Please design the seal between a robot's cast base and the sheet-metal connector box behind it. It keeps polishing dust and spray out of the wiring.

The base ends in an upright flat face, 170 mm wide and 220 high. Measured from its lower left corner, a window runs from 12 to 158 mm across and from 16 to 210 mm up, with 3 mm corners. Leads pass through it. The box presses on the same face with a flat steel frame round the same window.

The box's screws go in from the sides, so they don't pull it toward the base. They hold the two faces 3.4 mm apart, and their clearance lets this gap vary by 0.25 mm either way. The box comes off only for repairs. The yearly need is 400.

Nothing clamps this joint, so the seal must fill a gap of 3.15 to 3.65 mm by its own spring. That calls for a soft, thick material. Solid rubber squeezed by a third would push hard against a thin box.

I choose closed-cell foam, 5 mm thick. At the nominal gap it is squeezed by 32%, and by 27 to 37% at the extremes, so it always presses.

The outline follows the face, 170 x 220 mm, and the opening follows the window. This uses the whole width there is: 12 mm at the sides, 16 at the bottom and 10 at the top. There are no screw holes to leak. Self-adhesive sheet keeps it on the casting while the box is pushed into place. It is cut flat by laser, which needs no tool for 400 a year.

The part in CadQuery (millimetres):

```python
"""Box gasket. The origin is on the middle line of the face, 8 mm below its lower edge, so the face's lower left corner is at (-85, 8)."""

import cadquery as cq

BOX_GASKET = 5  # free thickness
NECK_W = 170
NECK_WALL = 12
NECK_WINDOW = (24, 218)
BOX_Z = (8, 228)


def oblong(xs, ys, r, thickness):
    """A plate on the XY plane with its four upright edges rounded."""
    return (
        cq.Workplane("XY")
        .box(xs[1] - xs[0], ys[1] - ys[0], thickness, centered=False)
        .translate((xs[0], ys[0], 0))
        .edges("|Z")
        .fillet(r)
    )


def neck_window(thickness):
    return oblong((NECK_WALL - NECK_W / 2, NECK_W / 2 - NECK_WALL), NECK_WINDOW, 3, thickness)


result = oblong((-NECK_W / 2, NECK_W / 2), BOX_Z, 1, BOX_GASKET).cut(neck_window(BOX_GASKET))
```
